- An upright in the welded frame of a pallet stacker; it holds up the inner end of a beam on which a side frame travels.
- Datum: top of the steel foot plate it stands on.
- The beam is 80 mm wide and its underside is 658 mm above the datum.
- An 80 mm square cross member butts against one side, centred at 316 mm.
- An 80 mm square side beam butts against a neighbouring side, centred at 590 mm.
- All joints are welded.
- Worst load from the beam: 2 kN down.
- Indoors, dusty. Two per machine, 20 a year.

With four welded neighbours and only 2 kN to carry, this is a plain length of square tube in S235, sawn at both ends and painted after welding.

I take 80 x 80 mm because the beam above and both members at the sides are 80 mm wide. Their faces then line up, and each butt joint has a full face behind it. The length is the 658 mm between foot plate and beam.

A 2 mm wall is enough: the section has about 620 mm² of steel, so 2000 / 620 gives 3 MPa. A thicker wall would add mass without need. There are no holes, since everything that meets the leg is welded to it.

The model, in CadQuery:

```python
"""Inner leg."""

import cadquery as cq

BASE_TUBE = (80, 80, 3)
LIGHT_TUBE = (80, 80, 2)
POST = BASE_TUBE[0]
RAIL_BEAM_Z = 708
FOOT_T = 10

w, h, wall = LIGHT_TUBE
length = RAIL_BEAM_Z - POST / 2 - FOOT_T

bore = (
    cq.Workplane("XY")
    .rect(w - 2 * wall, h - 2 * wall)
    .extrude(length)
    .edges("|Z")
    .fillet(wall)
)

result = (
    cq.Workplane("XY")
    .rect(w, h)
    .extrude(length)
    .edges("|Z")
    .fillet(2 * wall)
    .cut(bore)
)
```
